Each side of the drone has a plastic rocker that latches the battery. It turns on a boss under the top shell and needs a floor to keep it there. The two sides are mirror images.

Datum: the pivot's centre at the boss's end face, x outboard, y rearward. A second boss stands at (3.1, −17), its face level with the first; both are 3.8 mm across and take 1.6 mm tapping screws. The rocker slides 0.05 mm above that plane, with its tooth centred near y = −26. Its return spring, 4.5 mm across, lies crosswise at y = 11. Inboard is the battery well's wall, at x = −5.2. A 6.3 mm screw column stands at (7.1, 7).

Clicking a battery in pushes the tooth down with up to 10 N. Quantity: 200,000 a year.

One flat blank can serve both sides if it is simply turned over, so I avoid any bend, countersink or boss. It is stamped from 0.8 mm stainless 304, which gives the plastic rocker a thin, smooth floor. Turning the blank over brings its stamping burr up under one of the two rockers, and a burr of a tenth of the thickness, 0.08 mm, would more than fill the 0.05 mm gap; so the blanks must be tumbled until both faces are free of burrs.

The plate runs from y = −32 to +16, so it supports the rocker from tooth to spring and keeps the spring from dropping out. Its inner edge at x = −4.6 clears the well. From 7 mm ahead of the pivot its outer edge is stepped in to x = 3.5, which leaves 0.45 mm to the screw column.

Two 1.9 mm holes take the screws. Ahead of the front screw's head the plate is about 10 mm wide, and 10 N acts some 7.5 mm further on: 75/(10 × 0.8²/6) ≈ 70 MPa, well below yield.

The part in CadQuery (millimetres):

```python
"""Latch plate. A latch's floor, drawn as it lies on the left side: x outboard, y rearward, z up.
The pivot's centre is at (34.5, 29); the bosses' end faces meet the plate's upper face, z = 0.8."""

import cadquery as cq

SMALL_CLEAR = 1.9
LATCH_PIVOT = (34.5, 29)
LATCH_SCREWS = [LATCH_PIVOT, (37.6, 12)]
LATCH_PLATE_T = 0.8

LATCH_PLATE = [(29.9, -3), (35, -3), (40.2, 9), (40.2, 15), (38, 22), (38, 45), (29.9, 45)]

result = (
    cq.Workplane("XY")
    .polyline(LATCH_PLATE)
    .close()
    .extrude(LATCH_PLATE_T)
    # front and rear corners
    .edges("|Z")
    .edges("<Y or >Y")
    .fillet(1)
    # outboard corners
    .edges("|Z")
    .edges(cq.selectors.BoxSelector((37, 8, -1), (41, 23, 1)))
    .fillet(3)
    .faces(">Z")
    .workplane(origin=(0, 0, 0))
    .pushPoints(LATCH_SCREWS)
    .hole(SMALL_CLEAR)
)
```
